Job: carry a motor's rear bearing and house its controller. Depths run rearward from the stator face; x and y from the axis, seen from the front.

- Stator: bore 48 H6; 86 mm square, corners stepped in to 29.5 mm.
- Bearing 35 × 11 mm at depth 3 to 14, sliding, its seat coaxial within 0.015 mm with the spigot that centres the housing in the bore; behind it a 0.3 mm shim and a spring needing 2 mm, up to 150 N.
- M4 screws enter 10 mm at (37.5, 25) and quarter turns. A 3 mm pin at (22, 35.5) reaches depth 17.5.
- End turns: octagon, flats at 38.5 mm, open inside a 51 mm circle, with an ear round the pin out to (25.2, 38.5), to depth 13.1.
- Circuit board, 76 mm square, corners stepped in to 24.5 mm, front face at depth 21, M3 studs at (±23, ±23). Its socket, 20.4 × 5.2 mm at (0, −34), reaches forward to 13.5. A second board of the same outline stands behind it, at depth 33.6 to 35.2.
- Transistor rows at x = ±31.5, 1 mm high, shed 3.2 W through 1.5 mm pads squeezed by 0.35.
- A 9 mm magnet holder turns on the axis.
- Cover starts at 35.2. Two tongues a side, 20 mm either way of the middle, centre it inside the walls: outsides at 40.25 mm, to depth 33.2.
- 5,000 a year.

Two rooms back to back, with a bearing between them and heat to spread, suit one die casting in A380. A 3 mm web at depth 15 to 18 separates end turns from electronics.

Stator face, 48 mm spigot and bearing seat are turned in one chucking, which keeps them coaxial. The spigot is held to 47.995 to 48.023 mm, a transition fit in the bore, since play there would let the rotor sit off centre; the seat is 35 H6. The seat runs to depth 16.3: bearing, shim and 2 mm for the spring. A 20 mm hole in the web passes the magnet holder, and a window with about 0.6 mm of play all round passes the socket.

Four posts rise 3 mm to the board and are tapped M3 through the web. Two lands rise 0.85 mm and leave 1.15 mm for the pads over the transistors. Posts and lands are milled, since the squeeze depends on both heights.

The M4 threads run to depth 12. Cast funnels lead the screws in, and leave more than 7 mm of full thread on the 10 mm that enter. A 3.1 mm hole takes the pin. The walls end at depth 35 and lean 0.75° outside and 2° in the board room.

The model, in build123d:

```python
"""Rear housing. z = 0 is the stator face and z runs forward, so depths are negative."""

import math
from build123d import *

FRAME = 86  # NEMA 34
FRONT_L = 19
STACK_L = 96
REAR_L = 35
CHANNEL, CHANNEL_R, EDGE_R = 29.5, 5.5, 4  # the corner channels clear the mounting screws
TIE_AT = (37.5, 25)
TIE_D = 4
TIE_THREAD = 12
TIE_DRILL = 3.3
TIE_DEPTH = 14.5
REAR_DRAFT = 0.75
HALF = FRAME / 2
POLES = 8
BORE_D = 48
DOWEL_AT = (22, 35.5)
DOWEL_D = 3
BEARING_D = 35
BEARING_W = 11
SEAT_D = BEARING_D + 0.01
LEAD_IN = 0.3
SHIM_T = 0.3
WASHER_ROOM = 2
STOCK, INNER_DRAFT, CAST_R = 0.5, 2.5, 1
SPIGOT_D, SPIGOT_L, SPIGOT_RELIEF = BORE_D, 2, 0.3
HUB_D, HUB_DRAFT, RIB_W, MOUTH_D, MOUTH_L = 42, 1.5, 4.5, 36, 2
WEB_DEPTH, WEB_T, WEB_HOLE = 15, 3, 20
TUB_DRAFT = 2
POST_AT, POST_D, POST_H, POST_THREAD = 23, 7, 3, 3
DOWEL_HOLE, SINK, PHASE_PLAY = DOWEL_D + 0.1, 0.2, 0.7
FET_X = 31.5
FET_H = 1
PAD_W, PAD_L, PAD_T, PAD_SQUEEZE = 7, 32, 1.5, 0.35
PHASE_Y = -34
PHASE_SOCKET = (20.4, 5.2, 7.5)
STACK_END = -FRONT_L - STACK_L
REAR_SHOULDER = STACK_END - 3
SEAT_DEPTH = STACK_END - REAR_SHOULDER + BEARING_W + SHIM_T + WASHER_ROOM
TUB_FLOOR = WEB_DEPTH + WEB_T
POST_TOP = TUB_FLOOR + POST_H
LAND_TOP = POST_TOP - FET_H - PAD_T + PAD_SQUEEZE


def turned(point, angle):
    """A point or corner turned about the axis."""
    c, s = math.cos(math.radians(angle)), math.sin(math.radians(angle))
    return (point[0] * c - point[1] * s, point[0] * s + point[1] * c, *point[2:])


def four(*corners):
    """The corners of one quarter, repeated round the axis."""
    return [turned(p, a) for a in range(0, 360, 90) for p in corners]


def notched(half, step, edge_r, root_r):
    """A square with its corners stepped in."""
    return four((half, step, edge_r), (step, step, root_r), (step, half, edge_r))


POLE_ANGLES = [k * 360 / POLES for k in range(POLES)]
HALF_POLE = 180 / POLES
OUTLINE = notched(HALF, CHANNEL, EDGE_R, CHANNEL_R)
COIL_ROOM = four((39.5, 16.4, 3), (26.5, 29.4, 4), (26.5, 39.5, 2.5))  # leaves a boss for each tie screw
TUB = notched(40.4, 26.9, 2.5, 8)
TIES = four(TIE_AT)
POSTS = four((POST_AT, POST_AT))
UP = (Align.CENTER, Align.CENTER, Align.MIN)
DOWN = (Align.CENTER, Align.CENTER, Align.MAX)


def shape(corners, z=0):
    """A face through corners with their radii, at height z."""
    with BuildSketch(Plane.XY.offset(z)) as sketch:
        Polygon(*[p[:2] for p in corners], align=None)
        for x, y, r in (p for p in corners if len(p) > 2):
            fillet(sketch.vertices().sort_by_distance((x, y, 0))[0], r)
    return sketch.sketch


def section(points):
    """A half section (radius, z) to revolve."""
    with BuildSketch(Plane.XZ) as sketch:
        Polygon(*points, align=None)
    return sketch.sketch


def rise(length, draft):
    return length * math.tan(math.radians(draft))


def inset(corners, by):
    """Counter-clockwise corners, moved inward."""
    moved = []
    for a, b, c in zip(corners[-1:] + corners, corners, corners[1:] + corners):
        into, out = (Vector(b[:2]) - Vector(a[:2])).normalized(), (Vector(c[:2]) - Vector(b[:2])).normalized()
        at = Vector(b[:2]) + Vector(0, 0, 1).cross(into + out) * (by / (1 + into.dot(out)))
        moved.append((at.X, at.Y, *(r - by * math.copysign(1, into.cross(out).Z) for r in b[2:])))
    return moved


def drafted(corners, start, end, draft):
    """The two ends of a prism that narrows by its draft from z = start to z = end."""
    return [shape(corners, start), shape(inset(corners, rise(abs(end - start), draft)), end)]


def floor_edges(builder, z):
    return builder.edges().filter_by_position(Axis.Z, z - 0.01, z + 0.01)


RIB_TIP = SPIGOT_D / 2 + 0.3
HUB = [turned(p, a) for a in POLE_ANGLES for p in ((HUB_D / 2, -RIB_W / 2, 1.8), (RIB_TIP, -RIB_W / 2, 0.5), (RIB_TIP, RIB_W / 2, 0.5), (HUB_D / 2, RIB_W / 2, 1.8),
                                                  turned((HUB_D / 2 + 1, 0, 12), HALF_POLE))]


def seat_core(mouth, floor):
    """The cored hole that leaves stock in a bearing seat."""
    r = SEAT_D / 2 - 0.3
    return section([(0, mouth), (r, mouth), (r - rise(abs(floor - mouth), HUB_DRAFT), floor), (0, floor)])


TIE_CORE = 3


def stator_side(face, way):
    """What the lathe takes off a casting toward the stator: the face at z = face, and the spigot beyond it."""
    r, tip, relief = SPIGOT_D / 2, face + way * SPIGOT_L, face - way * SPIGOT_RELIEF
    return section([(r - LEAD_IN, tip), (r, tip - way * LEAD_IN), (r, relief), (r + 4, relief), (r + 4, face), (FRAME, face), (FRAME, tip)])


def seat(tip, way, floor):
    """A bearing seat behind its wider mouth."""
    step = tip - way * MOUTH_L
    return section([(0, tip), (MOUTH_D / 2, tip), (MOUTH_D / 2, step), (SEAT_D / 2, step - way * (MOUTH_D - SEAT_D) / 2), (SEAT_D / 2, floor), (0, floor)])


TIE_CORE_L, FUNNEL_D, FUNNEL_L = 11.5, 5.2, 3.5


def rear_casting():
    """Rear shield and electronics housing in one; z = 0 is the stator face, and the die parts at its stock."""
    with BuildPart() as casting:
        loft(drafted(OUTLINE, STOCK, -REAR_L, REAR_DRAFT), ruled=True)
        # Room for the end turns in front of the web, tub for the boards behind it
        loft(drafted(COIL_ROOM, STOCK, -WEB_DEPTH, INNER_DRAFT), ruled=True, mode=Mode.SUBTRACT)
        loft(drafted(TUB, -REAR_L, -TUB_FLOOR, TUB_DRAFT), ruled=True, mode=Mode.SUBTRACT)
        loft(drafted(HUB, SPIGOT_L, -WEB_DEPTH, -HUB_DRAFT), ruled=True)
        for depth in (WEB_DEPTH, TUB_FLOOR):
            fillet(floor_edges(casting, -depth), CAST_R)
        revolve(seat_core(SPIGOT_L, STOCK - SEAT_DEPTH), Axis.Z, mode=Mode.SUBTRACT)
        with Locations((0, 0, -TUB_FLOOR)):
            Cone(WEB_HOLE / 2 + 0.3, WEB_HOLE / 2, WEB_T, align=UP, mode=Mode.SUBTRACT)
        # Posts for the boards, lands for the MOSFETs
        with Locations([(*p, -TUB_FLOOR) for p in POSTS]):
            Cone(POST_D / 2, POST_D / 2 + 0.3, POST_H + STOCK, align=DOWN)
        with BuildSketch(Plane.XY.offset(-TUB_FLOOR)):
            with GridLocations(2 * FET_X, 0, 2, 1):
                RectangleRounded(PAD_W + 1, PAD_L + 1, 1.5)
        extrude(amount=TUB_FLOOR - LAND_TOP - STOCK, taper=8)
        # Window for the phase socket, and cored leads whose funnels gather the tie screws
        with BuildSketch(Plane.XY.offset(-TUB_FLOOR)):
            with Locations((0, PHASE_Y)):
                RectangleRounded(PHASE_SOCKET[0] + 2 * PHASE_PLAY, PHASE_SOCKET[1] + 2 * PHASE_PLAY, CAST_R)
        extrude(amount=WEB_T, taper=INNER_DRAFT, mode=Mode.SUBTRACT)
        with Locations([(*p, STOCK) for p in TIES]):
            Cone(TIE_CORE / 2 - 0.25, TIE_CORE / 2, TIE_CORE_L, align=DOWN, mode=Mode.SUBTRACT)
            Cone(TIE_CORE / 2 - 0.1, FUNNEL_D / 2, FUNNEL_L, align=DOWN, mode=Mode.SUBTRACT)
    return casting.part


with BuildPart() as housing:
    add(rear_casting())
    # Turned in one chucking: stator face, spigot and bearing seat
    revolve(stator_side(0, 1), Axis.Z, mode=Mode.SUBTRACT)
    revolve(seat(SPIGOT_L, 1, -SEAT_DEPTH), Axis.Z, mode=Mode.SUBTRACT)
    # Posts and lands, milled to height
    with Locations([(*p, -POST_TOP) for p in POSTS]):
        Cylinder(POST_D / 2 + 1, 2 * STOCK, align=DOWN, mode=Mode.SUBTRACT)
        Hole(POST_THREAD / 2, POST_H + WEB_T)
        Cone(POST_THREAD / 2 + SINK, POST_THREAD / 2, SINK, align=UP, mode=Mode.SUBTRACT)
    with Locations((-FET_X, 0, -LAND_TOP), (FET_X, 0, -LAND_TOP)):
        Box(PAD_W + 2, PAD_L + 2, 2 * STOCK, align=DOWN, mode=Mode.SUBTRACT)
    # Threads for the tie screws, and the dowel's hole with its lead-in
    with Locations(TIES):
        Hole(TIE_D / 2, TIE_THREAD)
        Hole(TIE_DRILL / 2, TIE_DEPTH)
    with Locations((*DOWEL_AT, -WEB_DEPTH)):
        Hole(DOWEL_HOLE / 2, WEB_T)
        Cone(DOWEL_HOLE / 2, DOWEL_HOLE / 2 + 2 * SINK, 2 * SINK, align=DOWN, mode=Mode.SUBTRACT)

result = housing.part
```
